An inspection robot keeps its electronics in a sealed aluminium box. This part forms the box's rim, on which a flat lid and its sponge gasket are screwed down.

Positions are from the middle of the box's top; x across, y along.
- Box outside: 410 × 814 mm. Side walls 9.5 mm thick, end walls 4.8 mm.
- Sixteen M6 lid screws: at x ±184 with y ±77, ±232 and ±386, and at x ±92 with y ±386.
- An electronics plate of 296 × 640 mm must pass through.
- Chain tensioner nuts lie below at x ±168.6, y ±99 and ±115. Sockets up to 18 mm across come straight down on them.
- The lid carries a 5 kg camera head and is opened for service.
- Hot, dusty air outside. 20 a year.

The rim has to be flat, hold threads and leave the box open. I cut it in one piece from 7.94 mm 5052 plate, which welds to the box. That thickness gives an M6 screw 1.3 diameters of thread, so no nuts or inserts are needed.

The outside matches the box at 410 × 814 mm. A border 32 mm wide leaves an opening of 346 × 750 mm, enough for the electronics plate. The screws stand 21 mm in from the edge, clear of the 9.5 mm side walls, with 11 mm of border left inside them for the gasket.

That border would foul the tensioner sockets, which reach x = 177.6. Four notches cut it back to 180.6, from y = 88 to 128, with 8 mm corners. One notch serves both nuts at each place, and 24 mm of rim remains beside it.

CAD program (CadQuery, mm):

```python
"""Lid frame."""

import cadquery as cq

PLATE_5_16 = 7.94
BOX_X = 205
BOX_Y = 407
FRAME_W = 32
LID_X, LID_Y = BOX_X - 21, BOX_Y - 21  # the lines of the lid screws
LID_SPOTS = [(s * LID_X, y) for s in (1, -1) for y in (-LID_Y, -232, -77, 77, 232, LID_Y)] + [(s * 92, e * LID_Y) for s in (1, -1) for e in (1, -1)]
SPROCKET_X = 165
TOOTH_W = 7.2
CHAIN_X = SPROCKET_X + TOOTH_W / 2
SOCKET_NOTCH, SOCKET_NOTCH_Y = (12, 20, 8), 108  # the lid frame is cut back over the tensioners' nuts: half sizes, corner


def four(x, y):
    return [(x, y), (-x, y), (-x, -y), (x, -y)]


def plate(x, y, r, t, spots=((0, 0),)):
    """Plates of half sizes x and y with round corners, t thick, one at each spot."""
    return cq.Workplane("XY").pushPoints(spots).rect(2 * x, 2 * y).extrude(t).edges("|Z").fillet(r)


def socket_notches(t):
    return plate(*SOCKET_NOTCH, t, spots=four(CHAIN_X, SOCKET_NOTCH_Y))


frame = (
    plate(BOX_X, BOX_Y, 2, PLATE_5_16)
    .cut(plate(BOX_X - FRAME_W, BOX_Y - FRAME_W, 12, PLATE_5_16))
    .cut(socket_notches(PLATE_5_16))
    .faces(">Z")
    .workplane(origin=(0, 0, PLATE_5_16))
    .pushPoints(LID_SPOTS)
    .hole(6)
)

result = frame
```
